- Joins a flameproof lamp's globe unit to the junction box above it, and encloses the bulb holder.
- Datum: lower joint face, z = 0, on the axis.
- Junction box: seat at z = 97.5; bore Ø70, 17 mm deep; four M6 studs on Ø106 at 45°, standing 16 mm down.
- Neck O-ring: 78.4 × 2.5 mm, stretched onto Ø80 in this part's top face.
- Globe unit: rim Ø220; register Ø147.85, 4 mm high; O-ring out to Ø164; four M8 × 30 screws on Ø200 at 0° and 90°, heads Ø13. Pliers must not grip these heads.
- Sealed cable bushing on the axis, from above: M16 × 1.5, 14 mm long, at least 8 mm engaged.
- Holder bridge: two M4 screws 110 mm apart, seat at z = 17.
- 10 bar in either chamber: 21 kN on the lower joint. Flame paths: 25 mm below, 12.5 mm at the neck; gap up to 0.2 mm.
- Salt air. Yearly need: 1,500.

A cone carries the load from the wide joint to the narrow neck. Its wall is about 16 mm at the lower flange, where the 21 kN tries to bend the joint open between screws, and about 7 mm near the neck.

I cast it in A356 in a gravity die, heat treat it to T6, then turn, mill and drill it. The inside widens downwards to let the core pull out; two slides form the waist under the neck flange. The two bosses for the bridge run up to z = 58, so that they die out in the wall. If they stopped at z = 55, their tips would stand 0.9 mm proud of the cone's inner wall and the core would catch.

An 8 mm partition separates the chambers. At 10 bar it sees 1.24 × 34² / 8² = 22 MPa. A boss in its middle gives the bushing 12 mm of thread. Above it a 14 mm spigot, 69.9 mm across, gives a 13 mm flame path.

Blocks round the four M8 heads have 16 mm bores that open outwards by only 12 mm, so a key fits and pliers do not. An 8 mm radius blends them into the cone. Two bosses inside carry the bridge in blind M4 threads.

CAD program (FreeCAD, mm):

```python
"""Lamp housing."""

import FreeCAD as App
import Part
from FreeCAD import Vector
from math import hypot, radians, sin, tan

PITCH = {4: 0.7, 5: 0.8, 6: 1, 8: 1.25, 16: 1.5, 20: 1.5}
TAP_DRILL = {4: 3.3, 5: 4.2, 6: 5, 8: 6.8, 16: 14.5, 20: 18.5}
CLEARANCE = {4: 4.5, 5: 5.5, 6: 6.6, 8: 9}
SPIGOT_PLAY = 0.1
EDGE = 0.5  # chamfer on turned edges
SMALL_TAP = 8.5
SPIGOT_H, SPIGOT_WALL = 14, 7  # flame path at the neck, 13 long between its chamfers
GROOVE_W = 3.4
GROOVE_DEEP = 1.9
RING_D, FLANGE_T = 220, 6
CONE_D, CONE_H, NECK_D, CONE_COVE, NECK_COVE = 169, 76, 88, 3, 10
MOUTH_D, THROAT_D = 136, 68  # inside of the cone, whose wall thickens toward the main flange
HOUSING_H, NECK_FLANGE_D, NECK_FLANGE_T, NECK_CIRCLE = 97.5, 122, 7, 106
NECK_BORE = 70
NECK_ORING = 80
PARTITION = 8
BUSHING, BUSHING_BOSS, BUSHING_TAP = 16, 26, 12  # M16 x 1.5, eight threads
SHROUD_W, SHROUD_H, SHROUD_BORE, SHROUD_GAP, SHROUD_DRAFT, SHROUD_ROUND, SHROUD_BLEND = 25, 15.5, 16, 12, 5, 2.5, 8
BOLT_CIRCLE, BOLT_SEAT = 200, 7  # four M8 screws
REGISTER_D = 148
REGISTER_DEEP = 5
BRIDGE_Z, BRIDGE_HOLES, BRIDGE_BOSS, BRIDGE_TOP = 17, 110, 12, 58  # the bosses die out in the cone's wall below their top, so the core pulls out

ORIGIN, X_AXIS, Z_AXIS = Vector(0, 0, 0), Vector(1, 0, 0), Vector(0, 0, 1)


def turned(*points, rounds=()):
    """A body of revolution about z from its half section (r, z); rounds are (corner, radius)."""
    radii = dict(rounds)
    corners = [Vector(r, 0, z) for r, z in points]
    start, edges = corners[-1], []
    for i, corner in enumerate(corners):
        radius = radii.get(points[i])
        if radius is None:
            edges.append(Part.LineSegment(start, corner).toShape())
            start = corner
            continue
        back = (corners[i - 1] - corner).normalize()
        ahead = (corners[i + 1] - corner).normalize()
        half = back.getAngle(ahead) / 2
        first = corner + back * (radius / tan(half))
        last = corner + ahead * (radius / tan(half))
        middle = corner + (back + ahead).normalize() * (radius / sin(half) - radius)
        edges.append(Part.LineSegment(start, first).toShape())
        edges.append(Part.Arc(first, middle, last).toShape())
        start = last
    return Part.Face(Part.Wire(edges)).revolve(ORIGIN, Z_AXIS, 360)


def drill_depth(d, thread):
    """Full-diameter depth of the hole under a blind thread."""
    return round(thread + 1.5 * PITCH[d] + 0.1, 1)


def tapped(d, thread):
    """A blind tapped hole, going down from z = 0."""
    r, deep = TAP_DRILL[d] / 2, drill_depth(d, thread)
    return turned((0, 0), (d / 2, 0), (d / 2, -thread), (r, -thread), (r, -deep), (0, -deep - r * tan(radians(20))))


def bored(d, depth):
    """A bore with a chamfered mouth, going down from z = 0."""
    return turned((0, 0), (d / 2 + EDGE, 0), (d / 2, -EDGE), (d / 2, -depth), (0, -depth))


def flipped(body):
    return body.rotated(ORIGIN, X_AXIS, 180)


def housing_cone():
    """The cone, with four blocks for the screw heads blended into it and into the main flange."""
    cone, neck, rim, under = CONE_D / 2, NECK_D / 2, RING_D / 2, HOUSING_H - NECK_FLANGE_T
    lean, foot, end = tan(radians(SHROUD_DRAFT)), SHROUD_W / 2, rim - EDGE - 0.2
    top = (SHROUD_H - FLANGE_T) * lean

    def at_cone(edge):
        c = edge.CenterOfMass
        return 0.1 < c.z < SHROUD_H + 0.1 and hypot(c.x, c.y) < cone + 5

    def at_flange(edge):
        return abs(edge.CenterOfMass.z - FLANGE_T) < 0.01 and min(hypot(v.X, v.Y) for v in edge.Vertexes) < rim

    section = [(foot + FLANGE_T * lean, 0), (foot - top, SHROUD_H), (top - foot, SHROUD_H), (-foot - FLANGE_T * lean, 0)]
    outline = Part.makePolygon([Vector(-rim - 10, y, z) for y, z in section + section[:1]])
    bar = Part.Face(outline).extrude(Vector(2 * (rim + 10), 0, 0))
    # the two long edges along the top
    bar = bar.makeFillet(SHROUD_ROUND, [e for e in bar.Edges if abs(e.CenterOfMass.x) < 1 and e.CenterOfMass.z > FLANGE_T])

    core = turned((0, 0), (cone + FLANGE_T * (cone - neck) / CONE_H, 0), (neck, FLANGE_T + CONE_H), (neck, under), (0, under),
                  rounds=[((neck, FLANGE_T + CONE_H), NECK_COVE)])
    envelope = turned((0, 1), (end, 1), (end, FLANGE_T), (end - top, SHROUD_H), (cone + 10, SHROUD_H), (cone + 10, under), (0, under),
                      rounds=[((end - top, SHROUD_H), SHROUD_ROUND)])

    # seams at 45 degrees, clear of the blocks
    body = bar.fuse(bar.rotated(ORIGIN, Z_AXIS, 90)).removeSplitter()
    body = body.fuse(core.rotated(ORIGIN, Z_AXIS, 45)).removeSplitter()
    body = body.makeFillet(SHROUD_BLEND, [e for e in body.Edges if at_cone(e)])
    body = body.fuse(Part.makeCylinder(rim + 10, FLANGE_T)).removeSplitter()
    body = body.makeFillet(CONE_COVE, [e for e in body.Edges if at_flange(e)])
    return body.common(envelope.rotated(ORIGIN, Z_AXIS, 45))


def housing_room():
    """The lamp chamber, with a boss for the bushing and two for the bridge."""
    roof, boss, low = HOUSING_H - PARTITION, BUSHING_BOSS / 2, HOUSING_H - BUSHING_TAP
    room = turned((0, 0), (MOUTH_D / 2 + 0.3, 0), (MOUTH_D / 2, REGISTER_DEEP), (THROAT_D / 2, roof), (boss + 1, roof), (boss, low), (0, low),
                  rounds=[((THROAT_D / 2, roof), 5), ((boss + 1, roof), 3)])

    # each bridge boss is a half cone, carried on into the wall by a block with the same draft
    x, r, height = BRIDGE_HOLES / 2, BRIDGE_BOSS / 2, BRIDGE_TOP - BRIDGE_Z
    wide = r + height * tan(radians(3))
    nose = Part.makeCone(r, wide, height, ORIGIN, Z_AXIS, 180).rotated(ORIGIN, Z_AXIS, 90).translated(Vector(x, 0, BRIDGE_Z))
    outline = Part.makePolygon([
        Vector(x, -r, BRIDGE_Z), Vector(x, r, BRIDGE_Z),
        Vector(x, wide, BRIDGE_TOP), Vector(x, -wide, BRIDGE_TOP), Vector(x, -r, BRIDGE_Z),
    ])
    bridge_boss = nose.fuse(Part.Face(outline).extrude(Vector(1.5 * BRIDGE_BOSS, 0, 0))).removeSplitter()
    return room.cut(bridge_boss).cut(bridge_boss.rotated(ORIGIN, Z_AXIS, 180))


rim, top, well = RING_D / 2, HOUSING_H + SPIGOT_H, NECK_BORE / 2 - SPIGOT_WALL
flange, under, spigot = NECK_FLANGE_D / 2, HOUSING_H - NECK_FLANGE_T, (NECK_BORE - SPIGOT_PLAY) / 2
main_flange = turned((0, 0), (rim - EDGE, 0), (rim, EDGE), (rim, FLANGE_T - EDGE), (rim - EDGE, FLANGE_T), (0, FLANGE_T))
neck_flange = turned((0, under), (flange - EDGE, under), (flange, under + EDGE), (flange, HOUSING_H - EDGE), (flange - EDGE, HOUSING_H),
                     (spigot, HOUSING_H), (spigot, top - EDGE), (spigot - EDGE, top), (well, top), (well - 1, HOUSING_H), (0, HOUSING_H),
                     rounds=[((well - 1, HOUSING_H), 3)])
housing = housing_cone().fuse(main_flange).removeSplitter().fuse(neck_flange).removeSplitter()
housing = housing.cut(housing_room()).cut(flipped(bored(REGISTER_D, REGISTER_DEEP)))

bolt = BOLT_CIRCLE / 2
bolt_cuts = [
    Part.makeCylinder(SHROUD_BORE / 2, SHROUD_H, Vector(bolt, 0, BOLT_SEAT)),
    Part.makeBox(SHROUD_W, SHROUD_GAP, SHROUD_H, Vector(bolt, -SHROUD_GAP / 2, BOLT_SEAT)),
    Part.makeCylinder(CLEARANCE[8] / 2, BOLT_SEAT, Vector(bolt, 0, 0)),
]
for cutter in bolt_cuts:
    for angle in (0, 90, 180, 270):
        housing = housing.cut(cutter.rotated(ORIGIN, Z_AXIS, angle))

groove_floor = Vector(0, 0, HOUSING_H - GROOVE_DEEP)
groove = Part.makeCylinder(NECK_ORING / 2 + GROOVE_W, GROOVE_DEEP, groove_floor).cut(
    Part.makeCylinder(NECK_ORING / 2, GROOVE_DEEP, groove_floor))
housing = housing.cut(groove)
housing = housing.cut(Part.makeCylinder(BUSHING / 2, BUSHING_TAP, Vector(0, 0, HOUSING_H - BUSHING_TAP)))
neck_hole = Part.makeCylinder(CLEARANCE[6] / 2, NECK_FLANGE_T, Vector(NECK_CIRCLE / 2, 0, under))
for angle in (45, 135, 225, 315):
    housing = housing.cut(neck_hole.rotated(ORIGIN, Z_AXIS, angle))

bridge_screw = flipped(tapped(4, SMALL_TAP))
for x in (-BRIDGE_HOLES / 2, BRIDGE_HOLES / 2):
    housing = housing.cut(bridge_screw.translated(Vector(x, 0, BRIDGE_Z)))

result = housing.removeSplitter()
Part.show(result)
```
